This carriage runs on a lead screw and pulls two finger tendons, yet lets one finger stop while the other closes. Datum: the screw's axis; x = 0 at the carriage's rear, tendons leaving forward.

- M4 screw with a bronze nut, 5.5 mm across and 8 long.
- Guide rod, 3 mm, 5.8 above the screw.
- Two plungers, 5 mm across, 10 above and 4.6 to each side. Each enters from the rear with a spring in front of it, 23.5 long together, and its stem stops it after 6 mm. One 6 mm washer on an M2 screw, 11.3 above, keeps both in.
- A 2 x 1 mm magnet at x = 11, 2.5 above the screw, faces a board on the left, 5.7 from the centre plane, with its top edge 5.3 above the screw.
- The motor's top is 5.5 below the screw.

The carriage travels 20.8 between plates 48 apart. The rear plate ends 9 above the screw, and a bearing flange on it, 7.2 across, stands 0.6 into the space between them. At the front plate a thrust bearing, 6 mm across, and its collar stand 3.7 into that space. Worst pull: 73 N a tendon. Greased, indoors; 25 a year.

The tendons pull 10 mm above the screw, so 146 N tries to tip the carriage with 1.46 N m. I make the guide bore as long as the travel allows: 25 mm, which brings the side forces down to about 58 N. With 20.8 mm of travel, just over 2 mm of the 48 remain, and the rear bearing's flange takes 0.6 mm of that. The washer's screw head, 4 mm across, stands 2.1 mm out at the rear and passes 0.3 mm above the plate there.

The body is a T, milled from 7075, with the screw, guide and spring bores in one set-up. A stem 7 mm wide holds nut and rod and passes the board with 2.2 mm to spare. It ends 2 mm above the motor. The head is 16.6 mm wide, passes 1 mm above the board and holds two 5.2 mm bores, 23.5 mm deep. Their 1.5 mm floors stop springs and plungers, and 1 mm holes let the tendons through.

The nut is pressed in from the front against a shoulder, and the tendons' pull seats it there. Ahead of it the stem is cut away, so the head can run over the thrust bearing. A tapped M2 hole takes the washer's screw, and a shallow pocket the magnet.

The part in FreeCAD (millimetres):

```python
"""Slider. z = 0 is the motor's axis, 12 mm below the screw's; x = 0 is the rear."""

import FreeCAD as App
import Part
from FreeCAD import Vector

PITCH = {1.6: 0.35, 2: 0.4, 2.5: 0.45, 3: 0.5, 4: 0.7, 5: 0.8, 6: 1, 12: 1.5}
CLEAR = {1.6: 1.8, 2: 2.2, 2.5: 2.7, 3: 3.2, 4: 4.3, 5: 5.3}  # ISO 273, fine; M1.6 medium
LEAD = 0.3  # lead-in chamfer
ROPE_HOLE_D = 1
MODULE = 0.5
SLIDER_TEETH = 28
SCREW_TEETH = 20
SCREW_Z = MODULE * (SCREW_TEETH + SLIDER_TEETH) / 2
THRUST_D = 6
MAGNET_D = 2
MAGNET_T = 1
ROD_D = 3
ROD_Z = 17.8
SLIDER_L = 25
SLIDER_STEM_W = 7
BARREL_D = 7.4
BARREL_BORE = 5.2
BARREL_Y = 4.6
BARREL_Z = 22
BARREL_FLOOR = 1.5
NUT_D, NUT_L, NUT_END = 5.5, 8, 20.5
KEEPER_Z = 23.3
SLIDER_MAGNET = (11, 14.5)
X = Vector(1, 0, 0)
Y = Vector(0, 1, 0)


def prism(corners, length):
    """A bar along x from (y, z, corner radius)."""
    points = [Vector(0, y, z) for y, z, radius in corners]
    bar = Part.Face(Part.makePolygon(points + points[:1])).extrude(X * length)
    for radius in sorted({c[2] for c in corners if c[2]}):
        middles = [Vector(length / 2, y, z) for y, z, r in corners if r == radius]
        edges = [e for e in bar.Edges if any(e.CenterOfMass.distanceToPoint(m) < 0.001 for m in middles)]
        bar = bar.makeFillet(radius, edges)
    return bar


def hole(body, at, way, d, depth, lead=0):
    """A hole from at, going that way, with a 45 degree lead-in."""
    body = body.cut(Part.makeCylinder(d / 2, depth, Vector(*at), way))
    if lead:
        body = body.cut(Part.makeCone(d / 2 + lead, d / 2, lead, Vector(*at), way))
    return body


def blind_thread(body, at, way, size, depth):
    """A tapped hole, drilled two pitches deeper than its thread."""
    body = hole(body, at, way, size, depth)
    return hole(body, at, way, size - PITCH[size], depth + 2 * PITCH[size])


stem, wide, low, top = SLIDER_STEM_W / 2, BARREL_Y + BARREL_D / 2, BARREL_Z - BARREL_D / 2, BARREL_Z + BARREL_D / 2
half = [(stem, SCREW_Z - stem, 3), (stem, low, 0), (wide, low, 3), (wide, top, 3.6)]
part = prism(half + [(-y, z, radius) for y, z, radius in half[::-1]], SLIDER_L)
part = hole(part, (0, 0, SCREW_Z), X, CLEAR[4], SLIDER_L)
part = part.cut(Part.makeBox(SLIDER_L - NUT_END, 2 * stem, SCREW_Z + THRUST_D / 2 + 0.3, Vector(NUT_END, -stem, 0)))
part = hole(part, (NUT_END, 0, SCREW_Z), -X, NUT_D, NUT_L)
part = hole(part, (0, 0, ROD_Z), X, ROD_D + 0.2, SLIDER_L, LEAD)
part = blind_thread(part, (0, 0, KEEPER_Z), X, 2, 5.4)
for side in (1, -1):
    part = hole(part, (0, side * BARREL_Y, BARREL_Z), X, BARREL_BORE, SLIDER_L - BARREL_FLOOR)
    part = hole(part, (0, side * BARREL_Y, BARREL_Z), X, ROPE_HOLE_D, SLIDER_L)
part = hole(part, (SLIDER_MAGNET[0], stem, SLIDER_MAGNET[1]), -Y, MAGNET_D + 0.1, MAGNET_T)

result = part
Part.show(result)
```
